Horizontal plate between the two compartments of a delivery robot; 150 a year.

- Datum: x backward from the drive axle, y from the centre plane.
- Posts below at (-40, ±196) and (120, ±196); posts above at (-62, ±188) and (145, ±188); M6 screws in their ends.
- Door columns turn in 12 mm bushes at (-160, ±172) and (-130, ±172).
- The upper compartment's floor lies on it and carries 10 kg. M4 screws at (95, ±140), (-25, ±140) and (-185, 0).
- Side panels: 3.9 mm screws at x = -80.5, -16 and 85, y = ±188, adjustable by 0.8 mm.
- Rear cover brackets: M4 at (174, ±90) and (188, ±90).
- Leads, 38 mm across in their grommet, at (175, 0), laid in from behind.
- Body skin inside: x = -243 to 213, y = ±208. The door frames need the front 6 mm.
- Low mass matters.

Everything here is a hole in one plane, so the deck is a flat laser-cut blank of 4 mm 5052 aluminium. The thickness gives the M4 screws nearly six threads and the bushes a firm seat, without inserts.

Four windows of 110 × 110 mm lie under the compartment's floor, which covers them. They save about 0.5 kg. With 100 N at the centre and supports at y = ±196, on the posts below, the moment at the windows' inner edge is 50 N × 181 mm = 9.1 N m. About 205 mm of plate is left there, so the mean stress is 9,050 / (205 × 16 / 6) = 17 MPa. The load stands on the 30 mm strip between the windows, though, which takes more than its share. If it took everything, it would see 9,050 / (30 × 16 / 6) = 113 MPa. The sheet's temper is H32, which yields at 160 MPa or more, so the strip holds.

Panel holes are 5.5 mm for the 3.9 mm screws, which gives the 0.8 mm of adjustment. The lead hole has a 10 mm gap to the rear edge, so a finished harness can be laid in sideways. The outline stays 4 mm inside the outer skin's face, with 6 mm more at the nose for the door frames.

The model, in build123d:

```python
"""Mid deck."""

from collections import namedtuple
from math import asin, cos, degrees, pi, sin
from build123d import *

LEFT, RIGHT = SIDES = (-1, 1)
FRONT, REAR = -1, 1
CLEAR = {3: 3.4, 4: 4.5, 5: 5.5, 6: 6.6}  # clearance holes, ISO 273 medium
FAR = 400
Skin = namedtuple("Skin", "z nose tail half radii")
BASE = Skin((40, 253), (-268, -263), (232, 227), (224, 220), (700, 100, 45, 1500))
BODY = Skin((263, 1107), (-273, -205), (226, 202), (220, 197), BASE.radii)
WALL = 3
BLOCK = (18, 24, 12)
BLOCK_HOLE = 10
LONG_BLOCK, BLOCK_CLEAR = (28, 20), 5.5  # depth and screw's place at the mid deck; the frame's holes leave 0.8 all round to set the seams
BASE_SCREW_Y = 60
LUG_Y, LUG_HOLE = 90, 32  # rear cover screws
DIMPLE = 4
TOP_PLATE_Z = (196, 200)
DECK_T = 4
BOTTOM_DECK = 270
MID_DECK = 601
UPPER_DECK = 883
DECK_WINDOW, DECK_WINDOWS = (110, 110, 15), (70, 70)  # they lighten the mid deck, under the upper floor
TRUNK, TRUNK_HOLE, TRUNK_GAP = (175, 0), 38, 10  # the leads are laid in from behind, through the gap
MID_BLOCKS = (-80.5, -16, 85)
LOWER_POSTS = [(-40, 196), (120, 196)]
UPPER_POSTS = [(-62, 188), (145, 188)]
LUG_FEET = (18, 32)
FLOOR_SCREWS, LOWER_FLOOR_SCREWS, UPPER_FLOOR_SCREWS = [(95, 140), (-25, 140)], [(-158, -46), (-158, 46), (-45, 0), (70, 0)], [(-185, 0)]
TIERS = [(BOTTOM_DECK, 0), (UPPER_DECK, 30)]  # deck, and how far back its drives stand
Link = namedtuple("Link", "pivot length angle")
FOLLOWER_LINK = Link((-160, 172), 105, -128)
COLUMN_BUSH = (12, 16, 3)


def at_height(skin, z):
    f = (z - skin.z[0]) / (skin.z[1] - skin.z[0])
    return [a + (b - a) * f for a, b in (skin.nose, skin.tail, skin.half)]


def end_of(skin, z, way, inset=0):
    """Tip, half width, crown radius, corner radius, and the angle at which the two meet, of the nose or the tail."""
    nose, tail, half = at_height(skin, z)
    crown, corner = skin.radii[:2] if way == FRONT else skin.radii[:1:-1]
    return (nose if way == FRONT else tail) - way * inset, half - inset, crown - inset, corner - inset, asin((half - corner) / (crown - corner))


def round_end(skin, z, way, angle, inset=0):
    """The point of the nose or tail whose normal makes that angle with the x axis."""
    tip, _, crown, corner, meet = end_of(skin, z, way, inset)
    a = min(angle, meet)
    return tip - way * (crown - (crown - corner) * cos(a) - corner * cos(angle)), (crown - corner) * sin(a) + corner * sin(angle)


def on_end(skin, z, y, way, inset=0):
    """A place on the nose or tail; its x axis points into the robot."""
    _, half, crown, corner, meet = end_of(skin, z, way, inset)
    angle = asin(abs(y) / crown) if abs(y) < crown * sin(meet) else asin(1 - (half - abs(y)) / corner)
    turn = degrees(angle) * (1 if y > 0 else -1)
    return Location((round_end(skin, z, way, angle, inset)[0], y, z), (0, 0, -turn if way == FRONT else 180 + turn))


def on_back(y, z, depth=0, skin=BODY):
    """A place on a rear cover, square to the x axis; x points into the robot."""
    return Location((on_end(skin, z, y, REAR).position.X - depth, y, z), (0, 0, 180))


def on_side(skin, z, x, side, inset=0):
    return Location((x, side * (at_height(skin, z)[2] - inset), z), (0, 0, -90 * side))


def plan(skin, z, inset=0, back=0):
    """The skin's outline at a height, drawn in by inset, its nose set back."""
    with BuildSketch(Plane.XY.offset(z)) as outline:
        with BuildLine():
            sides = []
            for way, shift in ((FRONT, back), (REAR, 0)):
                meet = end_of(skin, z, way, inset)[4]
                tip, joint, mid, side = (Vector(round_end(skin, z, way, a, inset)) + (shift, 0) for a in (0, meet, pi / 4, pi / 2))
                ThreePointArc(joint, tip, (joint.X, -joint.Y))
                for s in SIDES:
                    ThreePointArc(*[(p.X, s * p.Y) for p in (joint, mid, side)])
                sides.append(side)
            for s in SIDES:
                Line(*[(p.X, s * p.Y) for p in sides])
        make_face()
    return outline.sketch


def rod(d, z, points=((0, 0),), plane=Plane.XY, mode=Mode.ADD):
    """Cylinders between two heights over a plane."""
    with Locations(*[plane.location * Pos(*p[:2], sum(z) / 2) for p in points]):
        Cylinder(d / 2, abs(z[1] - z[0]), mode=mode)


def holes(d, points=((0, 0),), z=(-FAR, FAR), plane=Plane.XY):
    rod(d, z, points, plane, Mode.SUBTRACT)


def both_sides(points):
    return [(x, side * y) for x, y in points for side in SIDES]


BASE_SCREWS = [(side * BASE_SCREW_Y, TOP_PLATE_Z[1] + LUG_HOLE) for side in SIDES]


def trunk_way():
    with BuildSketch() as way:
        with Locations(TRUNK):
            Circle(TRUNK_HOLE / 2)
            Rectangle(FAR, TRUNK_GAP, align=(Align.MIN, Align.CENTER))
    return way.sketch


REAR_SCREWS = [(side * LUG_Y, deck + LUG_HOLE) for deck in (BOTTOM_DECK, MID_DECK, UPPER_DECK) for side in SIDES]


def screw_points(blocks, hole=BLOCK_HOLE):
    return [tuple((place * Pos(hole, 0, 0)).position)[:2] for place in blocks]


def corners_of(half, centre=(0, 0)):
    return [(centre[0] + i * half[0], centre[1] + j * half[1]) for i in SIDES for j in SIDES]


def shifted(points, x, y=0):
    return [(p[0] + x, p[1] + y) for p in points]


COLUMNS = [both_sides(shifted([FOLLOWER_LINK.pivot], back)) for _, back in TIERS]
FLOOR_POINTS = [both_sides(FLOOR_SCREWS) + own for own in (LOWER_FLOOR_SCREWS, UPPER_FLOOR_SCREWS)]
LUG_PLACES = [on_back(y, z, DIMPLE + WALL) for y, z in REAR_SCREWS] + [on_back(y, z, DIMPLE + WALL, BASE) for y, z in BASE_SCREWS]
LUG_POINTS = [[tuple((place * Pos(x, 0, 0)).position)[:2] for place in LUG_PLACES[k : k + 2] for x in LUG_FEET] for k in (0, 2, 4, 6)]


def wall_blocks(z, xs):
    return [on_side(BODY, z, x, side, WALL + 0.18) for side in SIDES for x in xs]


MID_DECK_BLOCKS = wall_blocks(MID_DECK - DECK_T - BLOCK[2] / 2, MID_BLOCKS)
MID_DECK_SCREWS = screw_points(MID_DECK_BLOCKS, LONG_BLOCK[1])


def deck_blank(skin, z, lugs, screws, back=6):
    with BuildPart() as deck:
        extrude(plan(skin, z, WALL + 1, back), DECK_T, dir=(0, 0, -1))
        extrude(trunk_way(), z, mode=Mode.SUBTRACT)
        holes(4, lugs, (0, z))
        holes(BLOCK_CLEAR, screws, (0, z))
    return deck.part


with BuildPart() as deck:
    add(deck_blank(BODY, MID_DECK, LUG_POINTS[1], MID_DECK_SCREWS))
    holes(CLEAR[6], both_sides(LOWER_POSTS + UPPER_POSTS), (0, MID_DECK))
    holes(COLUMN_BUSH[0], COLUMNS[0] + COLUMNS[1], (0, MID_DECK))
    holes(4, FLOOR_POINTS[1], (0, MID_DECK))
    with BuildSketch():
        with Locations(*corners_of(DECK_WINDOWS)):
            RectangleRounded(*DECK_WINDOW)
    extrude(amount=MID_DECK, mode=Mode.SUBTRACT)

result = deck.part
```
